- Joins the two tubes of a jack handle, so that the user can take it apart by hand for the van.
- Datum: the plane where the tubes meet.
- Upper tube: 32 mm outside, 29 mm bore. The spigot stays in it for good. The tube has two 7 mm holes, 8 mm from its end.
- Lower tube: 32 mm outside, 26 mm bore. It has an 8.5 mm hole, 38 mm from its end, for the catch.
- The catch is a bought spring clip with an 8 mm button, made to sit in a 20 mm bore.
- The user pushes with 450 N, 402 mm above the joint, and also twists the handle to work a valve.
- Workshop dirt and damp. 8,000 a year.

450 N at 402 mm bends the joint with 181 Nm, and all of it passes through the spigot where the tubes meet. The clip needs a 20 mm bore and the lower tube allows 26 mm outside, so the wall there can be 2.8 mm at most with some play. At 25.6 mm outside the stress is 175 MPa, comfortable for S355.

The spigot is turned from tube in two diameters. The 28.6 mm end goes 45 mm into the upper tube and is plug welded through its two holes. The 25.6 mm end reaches 75 mm into the lower tube, nearly three diameters, to keep the joint from rocking. Its 0.4 mm of play lets it slide after coating, and the tip is chamfered to find the tube.

An 8.3 mm hole, 38 mm from the joint, lets the button through into the lower tube. The button holds the tubes together and carries the twist.

The model, in OpenSCAD:

```openscad
// Handle spigot.

$fn = 96;

HANDLE_D = 32;
LOWER_WALL = 3;
UPPER_WALL = 1.5;
SPIGOT_D = 29;
SPIGOT_WALL = 4.5;
SPIGOT_OUT = 75;
SPIGOT_IN = 45;
BUTTON_BACK = 38;
BUTTON_D = 8;

// Its thick end is welded in the upper tube, its thin end slides into the lower one.
module spigot_blank() {
    thin = HANDLE_D / 2 - LOWER_WALL - 0.2;
    thick = HANDLE_D / 2 - UPPER_WALL - 0.2;
    bore = SPIGOT_D / 2 - SPIGOT_WALL;

    rotate_extrude()
        polygon([
            [bore, -SPIGOT_OUT],
            [thin - 1, -SPIGOT_OUT],
            [thin, 1 - SPIGOT_OUT],
            [thin, 0],
            [thick, 2],
            [thick, SPIGOT_IN],
            [bore, SPIGOT_IN]
        ]);
}

module spigot_hole() {
    translate([SPIGOT_D / 2, 0, -BUTTON_BACK])
        rotate([0, -90, 0])
            cylinder(d = BUTTON_D + 0.3, h = 8);
}

module spigot() {
    difference() {
        spigot_blank();
        spigot_hole();
    }
}

spigot();
```
